This plate is the floor of a sealed liquid cold plate and takes 500 W from a processor. Datum: centre of its top face; x is the long way.

- Below: a 72 x 68 mm lid, pressed with up to 1,000 N. Contact face flat within 0.05 mm.
- Above: a 0.3 mm sheet with one jet on each side of y = 0 every 0.8 mm from x = -28.8 to 28.8, none at 10 < |x| < 18, alternately at |y| = 6.75 and 14.25. Spent PG25 leaves through 5 mm windows at (-36, 0) and (-36, ±17.5).
- Pins, 2.5 mm: (-36, 9) and (33, 0). The second is hollow and must drain to the outlet.
- Cover, 108 x 92 mm, corners R16: M2.5 screws at (±9, ±23.5, ±38; ±42) and (±49.5, ±8). Dry M2.5 ties at (±14, ±10.5), in 5.3 mm sockets 2.7 mm deep; a 5 x 1.5 mm O-ring on the plate seals round each.
- Seal: 2.5 mm cord on a 91 x 54 mm line, R8.5; 4.5 bar.
- Guide feet: 6.48 mm spigots at (±52, ±25) and (0, ±43), with 10 x 1 mm flanges sunk flush below.
- 4,000 a year.

Heat decides the material: copper, half-hard so that it takes threads and press fits. Each jet gets its own cavity, sawn 0.5 mm wide and 3 mm deep, which leaves 0.3 mm walls and a 2 mm floor in a 5 mm plate. The slots run out on a 40 mm saw's arc into side channels. With a 4 mm middle channel, these carry spent liquid to the windows, and a 1 mm slot drains the hollow pin.

No slots cross the 8 mm lands at the ties. There, 5 mm bosses rise 2.4 mm, in one piece with the plate, so no joint under a screw can leak. Their blind holes end 1.1 mm above the contact face.

The seal groove is 1.9 mm deep and squeezes the cord by 24%. Ears round the outer holes hold the feet. The blank is laser cut from 8 mm plate and milled, drilled, tapped and sawn from above. The contact face is cut last, after the other cuts have moved the metal.

CAD program (CadQuery, mm):

```python
"""Base plate. z = 0 is the contact face; the brief's datum, the top face, is at z = 5."""

import cadquery as cq

corner_x, corner_y, middle_y = 52, 25, 43  # SP5 six-screw pattern to the nearest millimetre
mounts = [(0, middle_y), (0, -middle_y), (-corner_x, corner_y), (corner_x, -corner_y),
          (-corner_x, -corner_y), (corner_x, corner_y)]  # in the order of tightening
module = (108, 92, 16)
rim_screw_xs, rim_screw_y = (9, 23.5, 38), 42
end_screw_x, end_screw_y = 49.5, 8  # two screws at each end
module_screws = [(side * x, y) for y in (rim_screw_y, -rim_screw_y) for side in (-1, 1) for x in rim_screw_xs]
module_screws += [(side * end_screw_x, side * y) for side in (1, -1) for y in (-end_screw_y, end_screw_y)]
screw_d = 2.5
tie_x, tie_y = 14, 10.5
ties = [(-tie_x, -tie_y), (-tie_x, tie_y), (tie_x, tie_y), (tie_x, -tie_y)]
boss_d = 5
boss_h = 2.4
boss_edge = 0.2
tap_drill = 2.05
tie_tap = 5.6
tie_drill = 6.3
base_t, ear_r, ear_blend = 5, 4.5, 2
slot_w, slot_pitch, slot_depth, slots, land_w = 0.5, 0.8, 3, 73, 8  # no slots cross the two lands of the ties
saw_d, saw_run = 40, 23.8  # the slots run out into the side channels on the saw's arc
slot_xs = [x for x in ((i - slots // 2) * slot_pitch for i in range(slots)) if abs(abs(x) - tie_x) > land_w / 2]
middle_w, side_w, side_y, channel_end = 4, 3, 21, 28  # three channels part the slots into two rows of cavities
outlet_x = -36
window_y = 17.5
dowel, vent = (outlet_x, 9), (33, 0)  # the hollow one bleeds the air under the cover's roof into the middle channel
dowel_depth = 2.5
drain_w = 1
dowel_seat, dowel_drill, dowel_room = 2.48, 2.4, 0.6
outer_seal = (91, 54, 8.5)
outer_groove_w = 3.3
outer_groove_depth = 1.9
foot_floor = 1
mount_hole = 6.4
spot_d = 12


def grown(size, by):
    """The sizes of a rounded rectangle, offset."""
    return size[0] + 2 * by, size[1] + 2 * by, size[2] + by


def rounded_block(z, size, height):
    length, width, radius = size
    return (
        cq.Workplane("XY", origin=(0, 0, z))
        .rect(length, width)
        .extrude(height)
        .edges("|Z")
        .fillet(radius)
    )


def groove(seal, width, depth):
    outer = rounded_block(base_t, grown(seal, width / 2), -depth)
    return outer.cut(rounded_block(base_t, grown(seal, -width / 2), -depth))


def base_plate():
    ears = cq.Workplane("XY").pushPoints(mounts).circle(ear_r).extrude(base_t)
    return (
        rounded_block(0, module, base_t)
        .union(ears)
        .faces(">Z")
        .wires()
        .toPending()
        .offset2D(ear_blend)
        .offset2D(-ear_blend)
        .extrude(-base_t, combine=False)
    )


top = cq.Workplane("XY", origin=(0, 0, base_t))
boss_top = cq.Workplane("XY", origin=(0, 0, base_t + boss_h))
foot = cq.Workplane("XY", origin=(0, 0, foot_floor))

base = (
    base_plate()
    .copyWorkplane(top)
    .pushPoints(ties)
    .circle(boss_d / 2)
    .extrude(boss_h)
    .faces(">Z")
    .edges()
    .chamfer(boss_edge)
)
base = base.cut(groove(outer_seal, outer_groove_w, outer_groove_depth))

channel_run = channel_end - outlet_x
channel_x = (outlet_x + channel_end) / 2
window_mid = (side_y + window_y) / 2
channels = (
    cq.Workplane("XY", origin=(0, 0, base_t))
    .pushPoints([(channel_x, side_y), (channel_x, -side_y)])
    .slot2D(channel_run + side_w, side_w)
    .extrude(-slot_depth)
    .pushPoints([(outlet_x, window_mid), (outlet_x, -window_mid)])
    .slot2D(side_y - window_y + side_w, side_w, 90)
    .extrude(-slot_depth)
    .pushPoints([(channel_x, 0)])
    .slot2D(channel_run + middle_w, middle_w)
    .extrude(-slot_depth)
    .pushPoints([((channel_end + vent[0]) / 2, 0)])
    .slot2D(vent[0] - channel_end + drain_w, drain_w)
    .extrude(-slot_depth)
)
base = base.cut(channels)

saw_cut = (
    cq.Workplane("YZ")
    .center(0, base_t - slot_depth + saw_d / 2)
    .slot2D(saw_run + saw_d, saw_d)
    .extrude(slot_w / 2, both=True)
    .val()
)
saw_cuts = (
    cq.Workplane("XY")
    .pushPoints([(x, 0) for x in slot_xs])
    .eachpoint(lambda loc: saw_cut.moved(loc))
)
base = base.cut(saw_cuts)

result = (
    base.copyWorkplane(boss_top)
    .pushPoints(ties)
    .hole(screw_d, tie_tap)
    .pushPoints(ties)
    .hole(tap_drill, tie_drill)
    .copyWorkplane(top)
    .pushPoints([dowel, vent])
    .hole(dowel_seat, dowel_depth)
    .pushPoints([dowel, vent])
    .hole(dowel_drill, dowel_depth + dowel_room)
    .pushPoints(module_screws)
    .hole(screw_d)
    .pushPoints(mounts)
    .hole(mount_hole)
    .copyWorkplane(foot)
    .pushPoints(mounts)
    .hole(spot_d, foot_floor)
)
```
